The operator's panel of a driverless forklift lies on the sloping front of its sheet-metal hood. This part carries the controls and covers the rough openings behind them.

x is from the middle, s up the slope from its lower edge.
- Hood face: 300 long, 654 wide at the bottom and 450 at the top, open behind the screen and the controls.
- Touchscreen: centre at s = 171, bezel 300 x 230, body behind it 274 x 204. M4 inserts at x = ±144, s = 100 and 226, screwed from behind.
- Eight standard 22 mm controls, four on each side of the screen. One is an emergency stop with a 46 mm collar, which must be easy to hit with a gloved hand.
- The screen weighs 1.4 kg.
- Fixings mustn't show in front. The hood has four 7 mm holes for them, at x = ±208, s = 100 and 226.
- 200 a year.

A single flat plate puts screen and buttons in one surface and hides the hood's openings. It is 440 x 254 mm, which fits the narrow top of the slope, with 14 mm corners. I use 3 mm DC01, laser cut: stiff enough for a struck stop button, and thick enough for weld studs on its back, so no screw heads show. Four M5 x 16 studs, welded on after cutting, go through the hood's 7 mm holes at x = ±208, s = 100 and 226, and take nuts from inside.

The screen's cut-out is 276 x 206, 1 mm larger than its body on each side, and four 4.5 mm holes meet its inserts. The bezel covers both.

The controls sit in 22.3 mm holes at x = ±186, 63 mm apart. Beside the emergency stop's collar that leaves 13 mm to the bezel, 11 to the plate's edge and at least 24 to the collars above and below it, so a gloved hand finds it without pressing its neighbours.

The model, in build123d:

```python
"""Console plate."""

from build123d import *

CONSOLE_W, CONSOLE_S, CONSOLE_T = 440, (36, 290), 3  # s is measured up the hood's slope
SCREEN_S = 171
BEZEL = (300, 230)
SCREEN_CUT = (276, 206)
BUTTON_X, BUTTON_S, BUTTON_HOLE = 186, (68, 131, 194, 257), 22.3
CUT = Mode.SUBTRACT


def outline(points, mode=Mode.ADD):
    """A polygon in the open sketch; a third number rounds that corner."""
    face = Face(Wire.make_polygon([p[:2] for p in points]))
    for p in points:
        if len(p) == 3:
            face = face.fillet_2d(p[2], [face.vertices().sort_by_distance((*p[:2], 0))[0]])
    add(face if face.normal_at().Z > 0 else -face, mode=mode)


def window(x0, x1, y0, y1, r=0, mode=CUT):
    outline([(x, y, r) if r else (x, y) for x, y in ((x0, y0), (x1, y0), (x1, y1), (x0, y1))], mode)


def holes(d, points, mode=CUT):
    with Locations(*points):
        Circle(d / 2, mode=mode)


def screen_screws():
    return [(s * (SCREEN_CUT[0] + BEZEL[0]) / 4, SCREEN_S + v) for s in (1, -1) for v in (-71, 55)]


with BuildPart() as p:
    with BuildSketch():
        window(-CONSOLE_W / 2, CONSOLE_W / 2, *CONSOLE_S, 14, Mode.ADD)
        with Locations((0, SCREEN_S)):
            RectangleRounded(*SCREEN_CUT, 2, mode=CUT)
        holes(BUTTON_HOLE, [(s * BUTTON_X, v) for s in (1, -1) for v in BUTTON_S])
        holes(4.5, screen_screws())
    extrude(amount=CONSOLE_T)

result = p.part
```
